Bottom plate of a fluorine plasma chamber; it carries the gas outlet and the unit's mounting threads. Datum: gas axis and the chamber block's lower face, 20 mm above the unit's underside.

- Block: 180 × 72 mm, throat 54 mm, M5 threads on 100 × 54 mm. O-ring 62 × 2.62 mm between them, squeezed 20 to 28%.
- A 14 mm thick cold plate stands on this part along each long side of the block and should cool it.
- Four M6 tie rods on 192 × 58 mm pull up with 2.5 kN each.
- KF50 port below: bore 50, recess 52.2 × 2.5, eight #10-32, 10.7 deep, on 82.6 mm, the first 22.5° off the long axis. Face 1 mm above the underside.
- Tray under it: 2 mm floor with a 97 mm hole, four M3 on 224 × 30 mm.
- Mounting: four 1/4-20, 12.7 deep, on 230.6 × 76.2 mm.
- Vacuum, fluorine. 1,000 a year.

Between the block's face at 20 mm and the 2 mm tray floor there is room for 18 mm of plate. A 96 mm boss, 1 mm high, reaches into the tray's hole to put the port face where it is asked for.

I mill it from 6061-T6, which conducts heat to the cold plates and takes hard anodising against fluorine; the port's sealing face stays bare. The length of 250 mm leaves 6.5 mm of metal beyond the mounting threads. The width of 100 mm is the block plus both cold plates (72 + 2 × 14), so their whole edges rest on it.

The seal groove is 2 mm deep and squeezes the 2.62 mm cord by 24%. Its inner wall is 62 mm across, where outside air presses the ring.

The rods pull 6 mm outside the block's ends. That bends the plate with 2 × 2.5 kN × 6 mm = 30 N·m, or 6 MPa on 100 × 18 mm. The M5 heads are sunk 8 mm, clear of the tray.

CAD program (FreeCAD, mm):

```python
"""Outlet plate. z = 0 lies on the block, the KF50 face is on top."""

import math

import FreeCAD as App
import Part
from FreeCAD import Vector


class Thread:
    def __init__(self, d, pitch, core, clear):
        self.d = d
        self.pitch = pitch
        self.core = core
        self.clear = clear


M3 = Thread(3, 0.5, 2.5, 3.4)
M5 = Thread(5, 0.8, 4.2, 5.5)
M6 = Thread(6, 1, 5, 6.6)
UNF_10 = Thread(4.83, 0.794, 4.05, 5.3)  # #10-32
UNC_QUARTER = Thread(6.35, 1.27, 5.1, 7.5)  # 1/4-20
SIDES = (-1, 1)


def grid(dx, dy):
    return [(i * dx / 2, j * dy / 2) for i in SIDES for j in SIDES]


def circle(d, count, start=0):
    angles = [math.radians(start + 360 * k / count) for k in range(count)]
    return [(d / 2 * math.cos(a), d / 2 * math.sin(a)) for a in angles]


def on(points, z):
    return [Vector(x, y, z) for x, y in points]


T = 2
MOUNT_HOLES, MOUNT_DEPTH = grid(230.6, 76.2), 12.7
FLOOR_HOLES = grid(224, 30)
KF_DEPTH = 2.5
OUTLET_BOSS, OUTLET_BORE, OUTLET_RECESS, OUTLET_HOLES, OUTLET_DEPTH = 96, 50, 52.2, circle(82.6, 8, 22.5), 10.7
OUTLET_SINK = 1
PLATE_T = 18
PLATE_R = 6
OUTLET_PLATE = (250, 100)
GLAND = 2
GROOVE_W = 3.5
THROAT_SEAL = 62
BLOCK_Z = T + PLATE_T
BLOCK_HOLES = grid(100, 54)
HEAD_BORE = 10
PLATE_SINK = 8
ROD_HOLES = grid(192, 58)
SMALL_TAP_DEPTH = 7.5


def bore(part, places, d, depth):
    return part.cut([Part.makeCylinder(d / 2, depth, p, Vector(0, 0, -1)) for p in places])


def drilled_depth(thread, depth):
    return depth + 3 * thread.pitch


def tap(part, places, thread, depth, through=None):
    part = bore(part, places, thread.core, through or drilled_depth(thread, depth))
    return bore(part, places, thread.d, depth)


def slab(size, radius, low, high):
    length, width = size
    box = Part.makeBox(length, width, high - low, Vector(-length / 2, -width / 2, low))
    corners = [e for e in box.Edges if e.BoundBox.ZLength > (high - low) / 2]
    return box.makeFillet(radius, corners)


def ring(outer, inner, height):
    return Part.makeCylinder(outer / 2, height).cut(Part.makeCylinder(inner / 2, height))


face = BLOCK_Z - OUTLET_SINK
plate = slab(OUTLET_PLATE, PLATE_R, 0, PLATE_T)
boss = Part.makeCylinder(OUTLET_BOSS / 2, face - PLATE_T, Vector(0, 0, PLATE_T))
plate = plate.fuse(boss).removeSplitter()
plate = bore(plate, [Vector(0, 0, face)], OUTLET_BORE, face)
plate = plate.cut(ring(THROAT_SEAL + 2 * GROOVE_W, THROAT_SEAL, GLAND))
plate = bore(plate, [Vector(0, 0, face)], OUTLET_RECESS, KF_DEPTH)
plate = tap(plate, on(OUTLET_HOLES, face), UNF_10, OUTLET_DEPTH)
plate = tap(plate, on(MOUNT_HOLES, PLATE_T), UNC_QUARTER, MOUNT_DEPTH, PLATE_T)
plate = tap(plate, on(ROD_HOLES, PLATE_T), M6, PLATE_T)
plate = tap(plate, on(FLOOR_HOLES, PLATE_T), M3, SMALL_TAP_DEPTH)
plate = bore(plate, on(BLOCK_HOLES, PLATE_T), M5.clear, PLATE_T)
plate = bore(plate, on(BLOCK_HOLES, PLATE_T), HEAD_BORE, PLATE_SINK)

result = plate
Part.show(result)
```
